The foot adapter of this prosthetic leg hangs on leaf blades, in pairs, and rises 0.2 mm under weight. Each pair needs a spacer in its middle that also keeps the adapter from shifting or twisting.

Datum is the axis of the M5 screw that clamps blades and spacer to the adapter. The blades run square to the outward direction; they are 9 mm wide, with a 5.2 mm hole, and must stand 7 mm apart. Outward from the axis, the shin's frames form a guide: it starts at 8 mm, ends at 11.08 mm, and is 10.1 mm wide. The piece slides in it along the screw's direction. Inward, the adapter's own bar rises past the spacer, with its flank 6 mm from the axis. About 250 N passes along the screw before the adapter lands on its stop. It must go into the guide easily at assembly, and may get damp. Two per leg, so 400 a year.

A plain block does both jobs. It is milled from 303 stainless, which stays smooth in the guide if it gets damp; 250 N is nothing for it.

Its height is 7 mm, the blades' distance, so both faces have to be parallel. The width is 10 mm. In the 10.1 mm guide that leaves 0.05 mm of play on each side.

It reaches 11 mm outward, 0.08 mm short of the guide's end, and so has 3 mm of its length in the guide. Inward it stops at 5 mm, which backs the blades over their full width, 4.5 mm to each side of the screw, and leaves 1 mm to the adapter's bar. The two outer corners are cut off by 0.8 mm to lead it in; the inner ones are only broken by 0.3 mm.

CAD program (build123d, mm):

```python
"""Side block. Its outer corners are cut off, to lead it into the frames' guides."""

from build123d import *

BLADE_Y = 16
BLOCK_H = 7
BLOCK_W = 10
BLOCK_Y = (11, 27)
LEAD_IN = 0.8
BLOCK_HOLE = 5.2


def outline(plane, points, grow=0.0):
    """A polygon; a third value rounds its corner."""
    with BuildSketch(plane) as sketch:
        Polygon(*(p[:2] for p in points), align=None)
        for p in points:
            if len(p) > 2:
                fillet(sketch.vertices().sort_by_distance(p[:2])[0], p[2])
        if grow:
            offset(amount=grow)
    return sketch.sketch


def circles(plane, points, d):
    with BuildSketch(plane) as sketch:
        with Locations(*points):
            Circle(d / 2)
    return sketch.sketch


def chamfered(profile):
    """The corners of an outline, with its chamfers drawn out; a third value is the chamfer's size."""
    points = []
    for before, p, after in zip([profile[-1], *profile], profile, [*profile[1:], profile[0]]):
        here = Vector(p[:2])
        points += [tuple(here + (Vector(q[:2]) - here).normalized() * p[2])[:2] for q in (before, after)] if len(p) > 2 else [p]
    return points


half, (near, far) = BLOCK_W / 2, (y - BLADE_Y for y in BLOCK_Y)
with BuildPart() as block:
    extrude(outline(Plane.XY, chamfered([(-half, near, 0.3), (half, near, 0.3), (half, far, LEAD_IN), (-half, far, LEAD_IN)])), BLOCK_H)
    extrude(circles(Plane.XY, [(0, 0)], BLOCK_HOLE), BLOCK_H, mode=Mode.SUBTRACT)

result = block.part
```
